Each machine stands on two upright square tubes, 100 mm wide outside with 6 mm walls and corners rounded at 10 mm, whose sawn upper ends are open. They need a cover that keeps falling flour dust and dropped screws out, and that looks finished at eye level. The tube's front face has four M6 threads: 34 mm to either side of its middle, 10 and 46 mm below the upper end. On the side that faces the other tube, a crossbar's end plate and its shim lie against the tube over its full depth, and rise 4 mm above its end. The cover carries no load beyond a hand leaning on it. It should not stand out past the tube's sides or back. We need 80 a year.

Four threads on one face suggest an angle: a lid with one leg down the front. I cut it from 2 mm DC01 sheet by laser and bend it once, which needs no tool at 80 a year. A box-shaped cap would need three more bends and stand out past the sides.

The cap is 99 mm wide, 0.5 mm inside the tube's sides, and its lid ends level with the tube's back. The leg reaches 56 mm below the tube's end, which puts its edge 10 mm below the lower screws' centres. The lid's underside stands 2 mm above the tube, because the bend has an inner radius of 2 mm and would otherwise ride on the tube's front edge and hold the leg off its face. That gap stays open at the back and the outer side, and the crossbar's plate covers it on the inner side; the lid stops what falls, though not fine dust that drifts. The holes are 6.6 mm, and the cap is painted like the frame.

The crossbar sets the width. A lid of 100 mm would have no clearance to the crossbar's plate and shim: a tube 0.8 mm under size brings them 0.4 mm nearer, and the holes give only 0.3 mm of play. At 99 mm there is 0.5 mm, of which such a tube leaves 0.1 mm before the holes' play is used. What falls through that slot lands on the end of the tube's 6 mm wall.

The four free corners have a radius of 10 mm, like the tube's. Square ones on the lid would stand 4 mm out past the tube's rounded ones at eye level, where they can cut a hand or a face. The leg's upright edges still stand 7 mm off the tube's rounded front corners, so all edges are deburred before painting.

CAD program (CadQuery, mm):

```python
"""Column cap."""

import cadquery as cq

CLEARANCE = {3: 3.4, 4: 4.5, 5: 5.5, 6: 6.6, 8: 9, 10: 11, 12: 14}
COLUMN = 100
COLUMN_R = 10
COLUMN_TOP = 1506
CAP_T, CAP_DROP, CAP_SCREWS, CAP_SCREW_Z = 2, 56, (68, 36), 1478
CAP_W = COLUMN - 1  # clears the crossbar's plate and shim on an undersized tube too

front = -COLUMN / 2 - CAP_T
piece = (
    cq.Workplane("YZ")
    .moveTo(COLUMN / 2, 2 * CAP_T)
    .lineTo(front + 2 * CAP_T, 2 * CAP_T)
    .tangentArcPoint((front, 0), relative=False)
    .lineTo(front, -CAP_DROP)
    .lineTo(front + CAP_T, -CAP_DROP)
    .lineTo(front + CAP_T, 0)
    .tangentArcPoint((front + 2 * CAP_T, CAP_T), relative=False)
    .lineTo(COLUMN / 2, CAP_T)
    .close()
    .extrude(CAP_W / 2, both=True)
)
piece = (
    piece.copyWorkplane(cq.Workplane("XZ", origin=(0, front, CAP_SCREW_Z - COLUMN_TOP)))
    .rarray(*CAP_SCREWS, 2, 2)
    .hole(CLEARANCE[6], CAP_T)
)
piece = piece.edges("|Z and >Y").fillet(COLUMN_R)  # the lid's free corners
piece = piece.edges("|Y and <Z").fillet(COLUMN_R)  # the leg's free corners

result = piece
```
